Frame for the drive inside a see-through ball robot, inner radius 34.2. Sizes in mm from the ball's centre: x across, z up.
- Two motors, 20.1 across, 15.1 over their flats, 25 long, axes along x at z -16.6. One lies at y -10.2 with its front at x 13.5; the other is half a turn round z. The rear 5 of each is an end cap, 0.5 smaller all round; the front bearing is 6.1 across and stands out 1.6.
- A weight clamps them from below, screwed on at y ±24.2, z -16.6.
- Two wheel pins along x at y 0, z -10: stems 2.0 x 6, knurled to 2.1, shoulders at x ±17.85. Each wheel pushes 2.1 N inward and 1.5 N up.
- Two cells, 31.5 x 20 x 6.7 with tape, and a 1.3 lid over them. The lid's middle carries a mast, which brings down 1.8 N from a spring, and the knock of a fall on the top. The cells' leads, three cores 0.9 thick, run along y at x -13.5 and out at the +y end.
- Round board: underside at z 1.5, screws at y ±24.2, a 2.2 wide notch from y 28.5 outward. It must fit one way only.
- Screws: thread-forming, 2.2 x 6.5.
- Falls of 0.75 m.
- 50,000 a year.

Everything stacks on one floor: cells in a tray above, motors in cradles below. Clear polycarbonate keeps the drive in view and stands knocks; one injection moulding holds motors and wheel pins in line, which the gears need.

The drive repeats after half a turn, so the cradles do too. Floor and tray walls are 1.2 mm thick. The tray is 7.4 mm deep, which leaves the cells 0.7 mm to swell.

Two posts at y ±24.2 run from the weight up to the board and take a screw at each end. They are 4.8 mm across, and 4.4 mm at the neck under the board, where about 1.2 mm is left round the 1.85 mm pilot hole. A 2 mm key beyond one post stands in the board's notch.

The wheel pins sit in a keel 4.2 mm wide under the floor; two slides form their holes. Fore and aft, rounded fins stand 1 mm off the shell and meet it first in a knock.

CAD program (CadQuery, mm):

```python
"""Chassis. Above: a tray for the cells, and the key for the board. Below: cradles for the motors, and the keel that holds the wheel pins."""

import math
import cadquery as cq

BALL_R = 36.5
STEM_D = 2
STEM_L = 6
PIN_GRIP = 0.01
THRUST_GAP = 0.05  # the shell pushes the ball's wheels inward, so they are drawn on their thrust faces, but for the grease
SHELL_WALL = 2.3
INNER_R = BALL_R - SHELL_WALL
FRAME, FRAME_DRAFT = 1.2, 0.5  # wall of the clear frames
SCREW_D = 2.2
SCREW_L = 6.5
PILOT_D = 1.85
MODULE = 0.4
PINION_TEETH = 10
GEAR_TEETH = 51
CENTRES, MESH_ANGLE = MODULE * (PINION_TEETH + GEAR_TEETH) / 2, 33
DRIVE_Z = -10
GEAR_X = 18.5
MOTOR_Y, MOTOR_Z = CENTRES * math.cos(math.radians(MESH_ANGLE)), DRIVE_Z - CENTRES * math.sin(math.radians(MESH_ANGLE))
THRUST_H = 0.6
KEEL_X = GEAR_X - THRUST_H - THRUST_GAP
MOTOR_X, CAN_D, CAN_FLATS, CAN_L, CAP_L, CAP_STEP = 13.5, 20.1, 15.1, 20, 5, 0.5
MOTOR_L = CAN_L + CAP_L
SHAFT_FRONT = 9
SHAFT_REAR = 5.7
MOTOR_BOSS_D = 6.1
CELL_Y = 11.3
TRAY_X, TRAY_Y, TRAY_FOOT, TRAY_TOP, TRAY_SPINE = 17.5, 22.9, -8.5, 0.1, 1.7  # the spine between the cells carries the mast
TRAY_FLOOR = TRAY_FOOT + FRAME
LEAD_X, LEAD_NOTCH_W = -13.5, 3.6  # the cells' leads pass the spine and the rear wall here
POST_Y = 24.2
POST_D = 4.8
POST_NECK_D = 4.4
CRADLE_Y, KEEL_W, KEEL_FOOT = 21.9, 4.2, -12.6
GLIDE_R, GLIDE_W, GLIDE_GAP = 5, 1.6, 1  # fore and aft; they meet the shell first, in a knock
BOARD_Z = 1.5
KEY_W, KEY_Y, KEY_TOP = 2, (28.8, 31.2), 3.5


def tan(degrees):
    return math.tan(math.radians(degrees))


def turned(points):
    """The solid of a profile (radius, height) turned about z."""
    return cq.Workplane("XZ").polyline(points).close().revolve(360, (0, 0, 0), (0, 1, 0))


def tapered(x, y, z0, z1, draft=FRAME_DRAFT, radius=0):
    """A block over the spans x and y at z0, which narrows by the draft on its way to z1."""
    def level(z, less):
        outline = cq.Sketch().rect(x[1] - x[0] - 2 * less, y[1] - y[0] - 2 * less)
        if radius:
            outline = outline.vertices().fillet(radius)
        return outline.moved(cq.Location(cq.Vector(sum(x) / 2, sum(y) / 2, z)))
    return cq.Workplane("XY").placeSketch(level(z0, 0), level(z1, abs(z1 - z0) * tan(draft))).loft(ruled=True)


def span(width, middle=0):
    return middle - width / 2, middle + width / 2


def pin_hole():
    """The seat of a pin's stem, down from z = 0. Its mouth is only broken, to leave the shoulder a face; the pin's point leads in."""
    r, depth = (STEM_D - PIN_GRIP) / 2, STEM_L + 0.4
    return turned([(0, -depth), (r, -depth), (r, -0.1), (r + 0.1, 0), (r + 0.1, 0.5), (0, 0.5)])


def flatted(d, flats):
    """A circle with two flats, which face along y."""
    return cq.Sketch().circle(d / 2).rect(d + 1, flats, mode="i")


def half_turns(shape):
    """The drive is the same twice, the second turned by half a turn about z."""
    return shape.union(shape.rotate((0, 0, 0), (0, 0, 1), 180))


def motor_room(play=0.0):
    """What the frames leave free for one motor. The step behind the can stops it."""
    # the motor of the left (+x) wheel; it lies ahead of the axle
    place = cq.Workplane("YZ", origin=(MOTOR_X, -MOTOR_Y, MOTOR_Z))
    can = place.workplane(offset=0.1).placeSketch(flatted(CAN_D + 2 * play, CAN_FLATS)).extrude(-CAN_L - 0.2)
    cap = (
        place.placeSketch(flatted(CAN_D - 2 * CAP_STEP + 2 * play, CAN_FLATS - 2 * CAP_STEP + 2 * play))
        .extrude(-MOTOR_L - SHAFT_REAR - 2)
    )
    boss = place.workplane(offset=-SHAFT_FRONT).circle(MOTOR_BOSS_D / 2 + 0.05).extrude(2 * SHAFT_FRONT)
    return can.union(cap).union(boss)


def chassis_pin_holes():
    return half_turns(pin_hole().rotate((0, 0, 0), (0, 1, 0), 90).translate((KEEL_X, 0, DRIVE_Z)))


def glide():
    """A round-nosed fin on the chassis' +y post."""
    y = math.sqrt((INNER_R - GLIDE_GAP - GLIDE_R) ** 2 - TRAY_FOOT**2)
    low, high = [tapered(span(GLIDE_W), (0, BALL_R), TRAY_FOOT, z) for z in span(3 * GLIDE_R, TRAY_FOOT)]
    outside = (
        cq.Workplane("XY", origin=(0, POST_Y, TRAY_FOOT))
        .box(2 * GLIDE_W, 2 * GLIDE_R, 3 * GLIDE_R, centered=(True, False, True))
    )
    return (
        cq.Workplane("YZ", origin=(-GLIDE_W / 2 - 0.1, y, TRAY_FOOT))
        .circle(GLIDE_R)
        .extrude(GLIDE_W + 0.2)
        .edges("%CIRCLE")
        .fillet(0.7)
        .intersect(low.union(high))
        .intersect(outside)
    )


def pilot_hole(depth=SCREW_L):
    """For a thread-forming screw, down from z = 0."""
    taper = depth / 2 * tan(FRAME_DRAFT + 0.1)
    return turned([(0, -depth), (PILOT_D / 2 - taper, -depth), (PILOT_D / 2 + taper, -0.3), (SCREW_D / 2, 0), (0, 0)])


def hanging(x, y, foot):
    return tapered(x, y, TRAY_FOOT, foot)


cradle_x = CAN_L - MOTOR_X + 0.1
key = tapered(span(KEY_W), KEY_Y, TRAY_FOOT, KEY_TOP).faces(">Z").edges().chamfer(0.4)

cradle = hanging((cradle_x, cradle_x + FRAME + 0.3), span(2 * CRADLE_Y), MOTOR_Z)
bearing = hanging((MOTOR_X + 0.1, MOTOR_X + FRAME + 0.4), (-MOTOR_Y - 6, 0), MOTOR_Z)  # carries the motor's front bearing
keel = hanging((cradle_x + 0.5, KEEL_X), span(KEEL_W), KEEL_FOOT + 0.2)
keel_room = (
    cq.Workplane("XY", origin=(0, 0, KEEL_FOOT - 10))
    .box(2 * cradle_x + 2 * FRAME + 2, KEEL_W, 10, centered=(True, True, False))
)
under = (
    half_turns(cradle)
    .union(half_turns(bearing))
    .cut(keel_room)
    .union(half_turns(keel))
    .cut(half_turns(motor_room(0.05)))
)

post = turned([(0, MOTOR_Z), (POST_D / 2 - 0.4, MOTOR_Z), (POST_D / 2 - 0.1, MOTOR_Z + 0.3), (POST_D / 2, TRAY_FOOT), (POST_D / 2 - 0.1, TRAY_TOP),
               (POST_NECK_D / 2, TRAY_TOP), (POST_NECK_D / 2, BOARD_Z - 0.3), (POST_NECK_D / 2 - 0.3, BOARD_Z), (0, BOARD_Z)])
upper_pilot = pilot_hole().translate((0, POST_Y, BOARD_Z))
lower_pilot = pilot_hole().rotate((0, 0, 0), (1, 0, 0), 180).translate((0, POST_Y, MOTOR_Z))

cell_room = tapered(span(2 * (TRAY_X - FRAME)), (FRAME - TRAY_Y, -TRAY_SPINE / 2), TRAY_TOP, TRAY_FLOOR, radius=0.8)
lead_notch = tapered(span(LEAD_NOTCH_W + 0.4, LEAD_X), (-CELL_Y, TRAY_Y + 2), TRAY_TOP + 1, TRAY_FLOOR + 1.2, draft=2)

chassis = (
    tapered(span(2 * TRAY_X), span(2 * TRAY_Y), TRAY_FOOT, TRAY_TOP, radius=2)
    .union(under)
    .union(glide().mirror("XZ", union=True))
    .union(key)
    .union(half_turns(post.translate((0, POST_Y, 0))))
    .cut(half_turns(upper_pilot))
    .cut(half_turns(lower_pilot))
    .cut(half_turns(cell_room))
    .cut(lead_notch)
    .cut(chassis_pin_holes())
)

result = chassis
```
